- Catches a waiter robot that is pushed from behind or brakes hard. It touches the floor only then, and slides.
- Hangs under a 4 mm steel plate whose underside is 110 mm above the floor. The plate has a 6.6 mm hole for it, 247 mm from the robot's vertical axis. The four places lie 16° and 44° to each side of straight ahead.
- The front castors touch the floor 157 mm ahead of the axis. A forward heel must end within 6°.
- The robot drives over a 1.5 mm floor strip and 3 mm mat edges.
- The skirt's inside is 260 mm from the axis.
- Load on one foot: 540 N down, with 110 N sideways at its tip.
- Tiled restaurant floors, wet-mopped, which must not be marked.
- 400 a year.

The foot has to slide on tiles without marking them and shrug off mop water, so I turn it from 20 mm acetal bar. At 103 mm long it ends 7 mm above the floor, clear of strip and mats. The foremost feet stand 237 mm ahead of the axis, 80 mm beyond the castors' contact, so the robot heels about 5° before they touch.

A 5 mm bevel lets the tip ride over tile joints and leaves a 10 mm flat. The sideways 110 N bends the top with 11 N m. With the thread's hole taken out, that is about 15 MPa, low for acetal.

One M6 screw from above holds it. I tap 24 mm deep, because threads in plastic need length. With a 20 mm diameter its outer edge lies 257 mm from the axis, inside the skirt.

CAD program (OpenSCAD, mm):

```openscad
// Anti-tip foot, the way up it hangs; z = 0 is its tip, 7 mm above the floor.

$fn = 96;

BASE_Z = 110;
SKID_D = 20;
SKID_TIP = 5;
SKID_GAP = 7;
SKID_THREAD = 24;

long = BASE_Z - SKID_GAP;
top_chamfer = 0.5;
eps = 0.01;

module body() {
    r = SKID_D / 2;
    rotate_extrude()
        polygon([
            [0, 0],
            [r - SKID_TIP, 0],
            [r, SKID_TIP],
            [r, long - top_chamfer],
            [r - top_chamfer, long],
            [0, long]
        ]);
}

difference() {
    body();
    translate([0, 0, long - SKID_THREAD])
        cylinder(r = 3, h = SKID_THREAD + eps);  // M6
    translate([0, 0, long - SKID_THREAD - 4])
        cylinder(r = 2.5, h = SKID_THREAD + 4 + eps);
}
```
